- Turns a lever shaft's swing, either way, into one push on a switch plunger. It also winds the centring spring and ends the swing at 70°.
- Datum: shaft axis (z, up) crossing plunger axis (y, forward).
- Shaft: 4.42 mm square from z = -5.85 to -1.9, below a shoulder.
- Plunger: flat face, 11 mm across, at y = -4.6 at rest. The switch trips after 1.3 mm, which must come by 25°; travel is 2.4 mm at most.
- Housing: free to radius 7.3 between z = -4.5 and -1.7, and to 4.2 from there down to -5.9. Higher up, stop faces lie at y = -1, beyond x = ±4.5; up to z = -0.1 they are cut away within radius 5.9, where the lug passes, and on the -x side right across, where the spring's leg lies. A hand brings 1.2 N m.
- Spring: coils 8.3 mm across, above z = -1.9. Its 1 mm lower leg lies at z = -1.4, 202° anticlockwise from +x. Clockwise swing must take it along; anticlockwise must leave it.
- Greased; 750,000 operations.
- 200,000 a year.

Both directions must give the same push, so the working edge is symmetrical: a disc of 7 mm radius with a flat 4.6 mm from the axis. Either corner of the flat moves the plunger, by 7 - 4.6 = 2.4 mm at most.

The corners are rounded to 1.6 mm, which puts their centres 5.4 mm from the axis. The trip comes at asin(4.3/5.4) - asin(3/5.4) = 19°, plus about 1° of play in the square. From 56° the plunger rides on the round of the disc and moves no further.

A finger on top ends the swing. Its flanks are set 1 mm off the radial line, like the stop faces, so they land flat at 70°. At 5.6 mm radius they carry 1200/5.6 = 214 N.

A lug stands on the anticlockwise side of the spring's leg, so it pushes the leg only clockwise. Finger and lug start at 4.5 mm radius, 0.35 mm clear of the coils.

Zinc die casting forms these small shapes and the 4.5 mm square bore accurately enough without machining.

CAD program (OpenSCAD, mm):

```openscad
// Cam.

$fn = 96;

eps = 0.01;
FINE_DRAFT = 0.6;
STOP_Y = -1;
SQUARE_W = 4.5;
SQUARE_Z = -5.85;
SQUARE_TOP = -1.9;
CAM_R = 7;
CAM_FLAT = 4.6;
NOSE_R = 1.6;
CAM_TOP = -2.2;
CAM_T = 1.8;
COIL_ROOM = 4.5;
LUG_R = 5.7;
LUG_W = 1.6;
LUG_H = 1.6;
FINGER_H = 4.4;
WIRE_D = 1;
LOW_LEG = 202;
SWING = 70;
EDGE_R = 0.3;
ARC_STEPS = 24;

function polar(r, a) = r * [cos(a), sin(a)];

// Points of an arc; skip = 1 leaves out both end points.
function arc(centre, r, from, to, skip = 0) =
    [for (i = [skip : ARC_STEPS - skip])
        centre + polar(r, from + (to - from) * i / ARC_STEPS)];

// Outline of the finger, anticlockwise, with all its sides moved in by inset.
function finger_outline(inset) =
    let (
        r_out = CAM_R - 0.1,
        c_out = r_out - EDGE_R,
        c_in = COIL_ROOM + EDGE_R,
        a_out = SWING + asin((STOP_Y + EDGE_R) / c_out),
        a_in = SWING + asin((STOP_Y + EDGE_R) / c_in),
        r = EDGE_R - inset
    )
    concat(
        arc(polar(c_out, a_out), r, SWING - 90, a_out),
        arc([0, 0], r_out - inset, a_out, 180 - a_out, skip = 1),
        arc(polar(c_out, 180 - a_out), r, 180 - a_out, 270 - SWING),
        arc(polar(c_in, 180 - a_in), r, 270 - SWING, 360 - a_in),
        arc([0, 0], COIL_ROOM + inset, 180 - a_in, a_in, skip = 1),
        arc(polar(c_in, a_in), r, 180 + a_in, 270 + SWING)
    );

module round_corners(r) {
    offset(r = r) offset(delta = -r) children();
}

module plate() {
    translate([0, 0, CAM_TOP - CAM_T])
        linear_extrude(CAM_T)
            round_corners(NOSE_R)
                difference() {
                    circle(CAM_R);
                    translate([-CAM_R, -2 * CAM_R])
                        square([2 * CAM_R, 2 * CAM_R - CAM_FLAT]);
                }
}

// at each end of the swing one flank lands flat on the housing
module finger() {
    levels = [-eps, FINGER_H];
    points = [for (z = levels) for (p = finger_outline(z * tan(FINE_DRAFT))) [p[0], p[1], z]];
    n = len(points) / 2;
    translate([0, 0, CAM_TOP])
        polyhedron(
            points = points,
            faces = concat(
                [[for (i = [0 : n - 1]) i]],
                [[for (i = [0 : n - 1]) 2 * n - 1 - i]],
                [for (i = [0 : n - 1]) [i, n + i, n + (i + 1) % n, (i + 1) % n]]
            ),
            convexity = 4
        );
}

// behind the spring's lower leg
module lug() {
    translate([0, 0, CAM_TOP - eps])
        linear_extrude(LUG_H + eps)
            round_corners(EDGE_R)
                intersection() {
                    difference() {
                        circle(LUG_R);
                        circle(COIL_ROOM);
                    }
                    rotate(LOW_LEG)
                        translate([0, WIRE_D / 2])
                            square([CAM_R, LUG_W]);
                }
}

// the hub carries shaft and spring
module hub() {
    translate([0, 0, SQUARE_Z])
        cylinder(h = SQUARE_TOP - SQUARE_Z, r1 = 3.85, r2 = 3.95);
}

difference() {
    union() {
        plate();
        finger();
        lug();
        hub();
    }
    translate([0, 0, SQUARE_Z - eps])
        linear_extrude(-SQUARE_Z + eps)
            round_corners(0.3)
                square(SQUARE_W, center = true);
}
```
